We buy small toothed pulleys with a flange on one side only, because the belt has to be slipped on from the other. Something must then keep the belt from wandering off the open side, and hold the pulley on its shaft.

Datum is the pulley's open end face. The pulley has 30 teeth and is 46.6 mm across, with a toothed width of 16.5 mm for a 15 mm belt. The belt's back runs at a diameter of 50.1 mm. The shaft is 14 mm, ends 0.5 mm below the datum, and has an M5 thread in its end. Speed reaches 4850 rpm. The belt only brushes the edge. The place is closed and dry. There are three such pulleys in each robot, so 1200 pieces a year.

One flat disc can be both the missing flange and the washer under the shaft's end screw. It is laser-cut from 1.5 mm DC01 sheet, tumbled so that its edge doesn't fray the belt, and zinc-plated.

At 52 mm it stands about 1 mm above the belt's back all round, so the belt can't climb over it. The hole is 5.5 mm for the M5 screw.

The shaft ends 0.5 mm short, so the disc presses on the pulley and not on the shaft. Between the screw's head and the 14 mm bore the sheet is unsupported. If the screw is overtightened the disc dishes, but after 0.5 mm it lands on the shaft's end. Taking out one screw frees the belt's way off that pulley.

CAD program (OpenSCAD, mm):

```openscad
// Pulley rim. The outer flange of a pulley, and the washer of its end screw.

$fn = 96;
eps = 0.01;

RIM_SHEET = 1.5;
bore = 5.5;  // clearance of the M5 end screw
outside = 52;
width = RIM_SHEET;

module ring() {
    difference() {
        cylinder(h = width, d = outside);
        translate([0, 0, -eps])
            cylinder(h = width + 2 * eps, d = bore);
    }
}

ring();
```
